A cover is wanted for the sensor board and leads on the side of a tightening spindle. Lengths run back from its front end, heights from the spindle's axis.

- It sits on an 86 mm round surface up to 128 mm, then passes over a 62 mm round motor. Two 10 mm screw heads stand behind that surface up to 134 mm, at height 33.5 and 14.5 mm to each side.
- A foam frame, 1.5 mm thick, 25 mm wide and 127.5 mm long, seals it to the round surface and should be squeezed to 1 mm.
- Two M3x8 cap screws at 46 mm, 13 mm apart, enter threads in that surface.
- A 15 mm cable tube, centred at height 44, ends at 155 mm and must be located endwise. A socket stops its other end, with 1.6 mm of play in all, and comes off together with tube and cover.
- Two leads, 2.4 and 1.4 mm, come from the motor end into the sealed room through a slit grommet, 8 mm wide.
- Leads and plugs need room up to height 50.
- Oil mist and knocks; removable for service; 800 a year.

The cover needs walls, bosses, a rib and a bulkhead on a curved seat. Moulding gives them all in one shot, and glass-filled nylon stands oil and knocks. Walls are 2 mm with 1.5 degrees of draft, and the crown reaches 54 mm from the axis.

Two pads round the screws stand directly on the metal while the rim stays 1 mm off it. The screws therefore clamp solid material, and the pads rather than the fitter set the foam's squeeze beside them. The pads alone do not set it at the bulkhead, 78 mm behind: an error of 0.035 mm across a 5.5 mm pad lifts the rim there by 0.5 mm, which is all the squeeze. Two 3 mm posts under the roof, 6 mm from the front end and 6.5 mm to each side, therefore stand on the metal as the pads do. On that 40 mm base the same error lifts the rim by 0.07 mm. The screw heads sit in counterbores over a 3 mm floor, which lets the M3x8 screws grip 5 mm.

A bulkhead near the foam's rear end shuts the board's room, with a notch open toward the seat so that the grommet pushes in with its leads. Behind it, and 1 mm clear of the two screw heads, a skirt follows the motor with 0.5 mm of air. The tube enters a 15.2 mm hole, made by a slide, and ends at a notched rib.

CAD program (CadQuery, mm):

```python
"""Front cap. Its origin lies on the spindle's axis, at the cap's front end; heights run along x, and lengths run back along negative z."""

from math import radians, tan
import cadquery as cq

CLEAR = {2.5: 2.9, 3: 3.4, 4: 4.5, 6: 7, 8: 8.8}  # clearance holes
FRONT_L, SENSOR_L, PLATE_L, GEARBOX_L = 35, 45, 14, 67
MOTOR_FLANGE_T = 8
Z_SENSOR = -FRONT_L
Z_PLATE = Z_SENSOR - SENSOR_L
Z_GEARBOX = Z_PLATE - PLATE_L
Z_MOTOR_FLANGE = Z_GEARBOX - GEARBOX_L
WAIST_D = 62
ENDS_D = 86
CABLE_TUBE_D = 15
CABLE_TUBE_X = 44
CABLE_TUBE_IN = 8
COVER_WALL, COVER_DRAFT, COVER_TOP, COVER_RIB = 2, 1.5, 54, 1.4
COVER_M = 3
COVER_COUNTERBORE = 6
COVER_BOSS_D = 8.6
CAP_L, CAP_W, CAP_EAVES_X, CAP_NOSE_X, CAP_SLOPE_L, CAP_SKIRT_L = 163, 25, 46, 48, 40, 28
CAP_SCREW_Y = 6.5
CAP_SCREW_SEAT = 45.5
LEAD_WAY_W = 10
GASKET_GAP = 1
GASKET_BARS = (3, 6.5)
CAP_PAD_D = 5.5
CAP_POST_D, CAP_POST_AT = 3, 6  # two posts near the front end, which keep the bulkhead down on the foam
NOTCH_W = 8
NOTCH_TOP = 50
NOTCH_R = 2.5
Z_CAP = Z_SENSOR - 6
GASKET_L = Z_CAP - Z_MOTOR_FLANGE + MOTOR_FLANGE_T - 0.5
Z_BULKHEAD = Z_CAP - GASKET_L + GASKET_BARS[1] / 2
Z_CAP_SCREWS = Z_PLATE - PLATE_L / 2


def half(corners):
    """The solid of revolution whose half section lies between a profile and the axis."""
    points = [(0, corners[0][1]), *[(d / 2, z) for d, z in corners], (0, corners[-1][1])]
    return cq.Workplane("XZ").polyline(points).close().revolve(360, (0, 0, 0), (0, 1, 0))


def side_face(r):
    """A plane square to a radius; its x runs round the axis and its y along it."""
    return cq.Workplane("YZ", origin=(r, 0, 0))


CAP_SCREWS = [(CAP_SCREW_Y, 0), (-CAP_SCREW_Y, 0)]
LEAN = tan(radians(COVER_DRAFT))
COVER_FLOOR = 10  # the covers' bodies start below their seats
CABLE_TUBE_HOLE = CABLE_TUBE_D + 0.2
TUBE_WAY_L = COVER_WALL + 1


def cover_side(length, low_x, slope_l, inset, way, feet):
    """A cover seen from the side, from its sloping end at z = 0 along `way`: a top that curves down to low_x, and ends that lean in from their feet."""
    top, sag = COVER_TOP + 0.3 - inset, COVER_TOP + 0.3 - low_x
    foot, far_foot = feet
    low = (low_x - inset, way * (inset + (low_x - inset - foot) * LEAN))
    high = (top, way * slope_l)
    far = [(x, way * (length - inset - (x - far_foot) * LEAN)) for x in (top, COVER_FLOOR)]
    return (
        cq.Workplane("XZ")
        .moveTo(*low)
        .threePointArc((top - sag / 4, (low[1] + high[1]) / 2), high)
        .lineTo(*far[0])
        .lineTo(*far[1])
        .lineTo(COVER_FLOOR, way * (inset + (COVER_FLOOR - foot) * LEAN))
        .close()
    )


def cap_body(inset=0):
    """The front cap's outside, or with an inset the room in it."""
    eaves = CAP_W / 2 - inset
    foot = eaves + (CAP_EAVES_X - COVER_FLOOR) * LEAN
    shoulder = CAP_EAVES_X - inset / 4
    side = cover_side(CAP_L, CAP_NOSE_X, CAP_SLOPE_L, inset, -1, (ENDS_D / 2 - 2, WAIST_D / 2 - 2))
    return (
        cq.Workplane("XY")
        .moveTo(shoulder, eaves)
        .threePointArc((COVER_TOP - inset, 0), (shoulder, -eaves))
        .lineTo(COVER_FLOOR, -foot)
        .lineTo(COVER_FLOOR, foot)
        .close()
        .extrude(-CAP_L)
        .edges("|Z")
        .edges(">X")
        .fillet(4 - inset)
        .intersect(side.extrude(CAP_W, both=True))
    )


CAP_BOSSES = [(y, Z_CAP_SCREWS - Z_CAP) for y, _ in CAP_SCREWS]
CAP_POSTS = [(y, -CAP_POST_AT) for y, _ in CAP_SCREWS]
CAP_SEAT_D = ENDS_D + 2 * GASKET_GAP


def cap_seat():
    """What the front cap sits on: the gasket, the 86 mm round surface under its pads and posts, and behind it the motor."""
    step = CAP_SKIRT_L - CAP_L
    pads = side_face(CAP_SEAT_D / 2).pushPoints(CAP_BOSSES + CAP_POSTS).circle(CAP_PAD_D / 2).extrude(-CAP_PAD_D)
    return (
        half([(CAP_SEAT_D, CAP_L), (CAP_SEAT_D, step), (WAIST_D + 1, step - 1), (WAIST_D + 1, -2 * CAP_L)])
        .cut(pads)
        .union(half([(ENDS_D, 0), (ENDS_D, step)]))
    )


def cones(spots, foot, r, height):
    """Drafted cones that stand on `foot` with radius r and widen outward."""
    return cq.Workplane(
        obj=cq.Compound.makeCompound(
            [
                cq.Solid.makeCone(r, r + height * LEAN, height, cq.Vector(foot, y, z), cq.Vector(1, 0, 0))
                for y, z in spots
            ]
        )
    )


def bosses(spots, seat, foot, d=COVER_BOSS_D):
    """Screw bosses or posts, of diameter d at `seat` and drafted toward their feet."""
    return cones(spots, foot, d / 2 - (seat - foot) * LEAN, COVER_TOP - foot)


def screw_ways(spots, seat, foot):
    """Drafted counterbores with their clearance holes."""
    clearance = side_face(foot).pushPoints(spots).circle(CLEAR[COVER_M] / 2).extrude(seat - foot)
    return clearance.union(cones(spots, seat, COVER_COUNTERBORE / 2, COVER_TOP + 1 - seat))


def tube_stop(z, way, foot):
    """The drafted rib that the cable tube ends on, with a notch for the harness; it stands behind z along `way`."""
    rib = (
        cq.Workplane("XZ")
        .polyline([
            (foot, z + way * 0.2),
            (foot, z + way * (COVER_RIB - 0.2)),
            (COVER_TOP, z + way * (COVER_RIB + 0.1)),
            (COVER_TOP, z - way * 0.1),
        ])
        .close()
        .extrude(CAP_W, both=True)
    )
    lead_way = (
        cq.Workplane("XY", origin=(0, 0, z))
        .moveTo(CABLE_TUBE_X, LEAD_WAY_W / 2)
        .threePointArc((CABLE_TUBE_X + LEAD_WAY_W / 2, 0), (CABLE_TUBE_X, -LEAD_WAY_W / 2))
        .lineTo(foot - 1, -LEAD_WAY_W / 2 - 0.3)
        .lineTo(foot - 1, LEAD_WAY_W / 2 + 0.3)
        .close()
        .extrude(2 * COVER_RIB, both=True)
    )
    return rib.cut(lead_way)


def tube_way(z, way, depth=TUBE_WAY_L):
    """The cable tube's hole through the end wall at z, which is entered along `way`."""
    return (
        cq.Workplane("XY", origin=(CABLE_TUBE_X, 0, z - way * 12))
        .circle(CABLE_TUBE_HOLE / 2)
        .extrude(way * (depth + 12))
    )


def notch(z):
    """The way of the two leads through the bulkhead, open toward the gasket."""
    height = NOTCH_TOP - ENDS_D / 2 + 2
    wide = (NOTCH_W + 1) / 2
    narrow = wide - height * tan(radians(3))
    return (
        cq.Workplane("XY", origin=(0, 0, z))
        .polyline([
            (NOTCH_TOP - height, -wide),
            (NOTCH_TOP, -narrow),
            (NOTCH_TOP, narrow),
            (NOTCH_TOP - height, wide),
        ])
        .close()
        .extrude(COVER_RIB, both=True)
        .edges("|Z")
        .edges(">X")
        .fillet(NOTCH_R)
    )


def bulkhead():
    """The drafted wall that closes the rear end of the board's room."""
    foot, z = ENDS_D / 2 - 2, Z_BULKHEAD - Z_CAP
    wide = (COVER_RIB + 0.2) / 2
    narrow = wide - (COVER_TOP - foot) * tan(radians(1))
    return (
        cq.Workplane("XZ")
        .polyline([(COVER_TOP, z - wide), (COVER_TOP, z + wide), (foot, z + narrow), (foot, z - narrow)])
        .close()
        .extrude(CAP_W, both=True)
        .cut(notch(z))
    )


def cap_room():
    return (
        cap_body(COVER_WALL)
        .cut(bosses(CAP_BOSSES, CAP_SCREW_SEAT, ENDS_D / 2 - 4))
        .cut(bosses(CAP_POSTS, ENDS_D / 2, ENDS_D / 2 - 4, CAP_POST_D))
        .cut(tube_stop(CABLE_TUBE_IN - CAP_L, 1, CABLE_TUBE_X - 4))
        .cut(bulkhead())
    )


result = (
    cap_body()
    .cut(cap_room())
    .cut(cap_seat())
    .cut(tube_way(-CAP_L, 1))
    .cut(screw_ways(CAP_BOSSES, CAP_SCREW_SEAT, ENDS_D / 2 - 4))
)
```
